- Holds the neck in a mandolin body; 3,000 a year.
- Datum: middle of the body's nose, on the back plate's inner face; x into the body, z up.
- Plates lie at z = 0 and 40 mm.
- The walls' inner faces are 38.3 mm apart at x = 0, spread on R52 for 47°, then run straight for 12 mm to 88.9 apart at x = 46.2. There, strips 4 mm thick along the walls end against the block.
- The neck's tenon comes from above: 14 mm long, 14 wide at x = 0, z = 0, each flank widening 14° inward and 4° upward. Its shoulder must close first.
- Pins, 3 × 6 mm, stand 1.8 mm proud of both faces at x = 31.
- A fretboard support rests above the first 45 mm.
- Strings pull with 850 N, 18 mm above the upper face.

The pull acts 38 mm above the block's mid-height, so the neck tries to tip with 850 × 0.038 = 32 N·m. The socket's flanks must hold that, and the block must pass it on to walls and plates through wide glued faces.

I rout it from mahogany, which is light and cuts cleanly. It is 49 mm long, so it reaches under the whole fretboard support, and it fills the space between the walls. Small shoulders, 4 mm wide, meet the ends of the strips along the walls.

The socket has the tenon's own flanks, so the joint wedges as the neck goes down. It is 15 mm deep against the tenon's 14, so the shoulder closes before the tenon touches the end. It runs through from top to bottom, which lets a dovetail cutter pass right through. At least 7.5 mm of wood stays beside it. The pin holes are 3.1 mm wide and 4.2 mm deep.

The model, in OpenSCAD:

```openscad
/*
Neck block, drawn where it stands in the body: x runs from the bridge to the head, z up from the back's outer face at the rim.

The brief's datum lies at (161.9, 0, 3.8) here, and its x runs the other way.
*/

$fn = 96;
eps = 0.01;

// half the width, depth at the rim, bridge to tail
BOUT = 128.6;
DEPTH = 47.6;
TAIL_X = -139.5;
// the plates at the rim, and the sides
PLATE_T = 3.8;
SIDE_T = 2;
SIDE_H = DEPTH - 2 * PLATE_T;
TAIL_RUN = [[16.3, 0], [50, 12]]; // flat under the tailpiece
BOUT_RUN = [[BOUT, 78], [121, 47], [60.5, 0]];
NECK_RUN = [[12, 0], [50, -47]];
RIM = concat(TAIL_RUN, BOUT_RUN, NECK_RUN);
LINING_T = 4;
DOVETAIL_W = 14;
DOVETAIL_ANGLE = 14;
DOVETAIL_TAPER = 4;
SOCKET_L = 15;
DOWEL_HOLE = 3.1;
DOWEL_SEAT = 4.2;
NECK_DOWEL = [131, 0];
BEND_STEPS = 48;

// Ends of the lines and bends, one after the other, moved to their right by inset.
function rim(inset) = rim_from([TAIL_X + inset, 0], 90, inset);

function rim_from(point, heading, inset, i = 0) =
    i == len(RIM) ? [point] :
    let (
        size = RIM[i][0],
        turn = RIM[i][1],
        chord = turn == 0 ? size : 2 * (size - inset * sign(turn)) * sin(abs(turn) / 2),
        way = heading - turn / 2
    )
    concat([point], rim_from(point + chord * [cos(way), sin(way)], heading - turn, inset, i + 1));

NOSE_X = rim(0)[len(RIM)][0];

// Tenon and socket share their flanks; the socket is deeper, so that the shoulder bears.
module dovetail(length) {
    half = DOVETAIL_W / 2;
    end = half + length * tan(DOVETAIL_ANGLE);
    mouth = half - eps * tan(DOVETAIL_ANGLE);
    height = DEPTH - PLATE_T;
    translate([0, 0, PLATE_T])
        hull()
            for (side = [-1, 1])
                multmatrix([
                    [1, 0, 0, 0],
                    [0, 1, side * tan(DOVETAIL_TAPER), 0],
                    [0, 0, 1, 0],
                    [0, 0, 0, 1]
                ])
                    translate([0, 0, -eps])
                        linear_extrude(height + eps)
                            polygon([
                                [NOSE_X + eps, -mouth],
                                [NOSE_X + eps, mouth],
                                [NOSE_X - length, end],
                                [NOSE_X - length, -end]
                            ]);
}

module outline() {
    points = rim(SIDE_T);
    last = len(RIM);
    start = points[last - 2];
    bend = points[last - 1];
    nose = points[last];
    inner = rim(SIDE_T + LINING_T)[last - 2];

    radius = NECK_RUN[1][0] + SIDE_T;
    turn = NECK_RUN[1][1];
    arc = [
        for (i = [1 : BEND_STEPS - 1])
            let (a = 270 + turn * (1 - i / BEND_STEPS))
            nose + [radius * cos(a), radius * (1 + sin(a))]
    ];
    edge = concat([inner, start, bend], arc, [nose]);
    polygon(concat(
        edge,
        [for (i = [len(edge) - 1 : -1 : 0]) [edge[i][0], -edge[i][1]]]
    ));
}

module block() {
    difference() {
        translate([0, 0, PLATE_T])
            linear_extrude(SIDE_H)
                outline();

        dovetail(SOCKET_L);

        // On the lower and the upper face of the block
        for (z = [PLATE_T - eps, PLATE_T + SIDE_H - DOWEL_SEAT])
            translate([NECK_DOWEL[0], NECK_DOWEL[1], z])
                cylinder(d = DOWEL_HOLE, h = DOWEL_SEAT + eps);
    }
}

block();
```
